This part carries the 400 W elbow motor inside a robot's outer arm and sets the tension of its belt. Coordinates run from the elbow axis, x along the arm, y to the left, z up from the casting's pads. The pads have M5 threads at (62, 28), (82, 20) and (44, −61). The motor stands shaft-down at (64.8, −22.3): 60 mm square, pilot 50 × 3 mm, four M4 screws on a 70 mm circle. Its pulley's 28 mm hub ends at z = 7.5 and can't go lower. The belt pulls up to 180 N toward the elbow axis and needs about 3 mm of adjustment. Keep clear of the cables within 30 mm of the axis, and of a 7 mm hexagonal post at (92, −59). 400 a year.

Height comes first. The pulley's hub ends 7.5 mm above the pads, and the motor's pilot hangs 3 mm below its flange. A plate 11 mm thick puts the pilot's end at 8 mm and leaves 0.5 mm between them; at 10 mm they would collide.

It swings with the arm, so it is aluminium: 6061-T6 plate, milled in two set-ups and anodised. The pilot's seat is bored through at 50 mm with a small lead-in, and also lets the hub pass. Four M4 threads go right through.

The outline reaches out to the three pads and stays out of the rest: its inner edge stands 34 mm from the elbow axis, and the side is cut back to y = −54 beside the post. The three fixing slots are 5.5 mm wide with 3 mm of travel, turned −19° to lie along the belt.

The part in CadQuery (millimetres):

```python
"""J2 motor adapter."""

import math
import cadquery as cq

CLEAR = {3: 3.4, 4: 4.5, 5: 5.5, 6: 6.6, 8: 9}  # ISO 273 clearance holes
LEAD_IN = 0.5


def polar(r, angle, about=(0, 0)):
    return about[0] + r * math.cos(math.radians(angle)), about[1] + r * math.sin(math.radians(angle))


def belt_centres(pitch, teeth, small, large):
    """The centre distance at which the belt just fits its two pulleys."""
    step = (large - small) * pitch / math.tau
    slack, tight = 40, 300
    for _ in range(40):
        middle = (slack + tight) / 2
        runs = 2 * math.sqrt(middle ** 2 - step ** 2)
        wraps = (small + large) * pitch / 2 + 2 * step * math.asin(step / middle)
        if runs + wraps < pitch * teeth:
            slack = middle
        else:
            tight = middle
    return round(middle, 2)


J2_MOTOR = dict(pilot=50, bolt_circle=70, screw=4)
J2_BELT = dict(pitch=5, teeth=64, small=27, large=45)
TAKE_UP = 3
J2_MOTOR_ANGLE, J2_ADAPTER_T = -19, 11
J2_MOTOR_AT = polar(belt_centres(**J2_BELT), J2_MOTOR_ANGLE)
J2_ADAPTER_SCREW = 5
J2_ADAPTER_TAPS = [(62, 28), (82, 20), (44, -61)]

# a corner (u, v, r) is rounded
J2_ADAPTER_PLAN = ((34, -69, 6), (54, -69, 6), (60, -54, 12), (94, -54, 5), (94, 24, 6), (66, 37, 6), (52, 35, 6), (34, 10, 6))

adapter = cq.Workplane("XY").polyline([c[:2] for c in J2_ADAPTER_PLAN]).close().extrude(J2_ADAPTER_T)
for u, v, r in J2_ADAPTER_PLAN:
    adapter = adapter.edges(cq.selectors.NearestToPointSelector((u, v, J2_ADAPTER_T / 2))).fillet(r)

# the motor's seat, bored, with a lead-in
adapter = (
    adapter.faces(">Z").workplane(origin=(*J2_MOTOR_AT, J2_ADAPTER_T))
    .hole(J2_MOTOR["pilot"])
    .faces(">Z").edges(cq.selectors.RadiusNthSelector(-1))
    .chamfer(LEAD_IN)
)

# the motor's screws
adapter = (
    adapter.faces(">Z").workplane(origin=(*J2_MOTOR_AT, J2_ADAPTER_T))
    .polarArray(J2_MOTOR["bolt_circle"] / 2, 45, 360, 4)
    .hole(J2_MOTOR["screw"])
)

# slots along the belt set its tension
adapter = (
    adapter.faces(">Z").workplane(origin=(0, 0, J2_ADAPTER_T))
    .pushPoints(J2_ADAPTER_TAPS)
    .slot2D(TAKE_UP + CLEAR[J2_ADAPTER_SCREW], CLEAR[J2_ADAPTER_SCREW], J2_MOTOR_ANGLE)
    .cutThruAll()
)

result = adapter
```
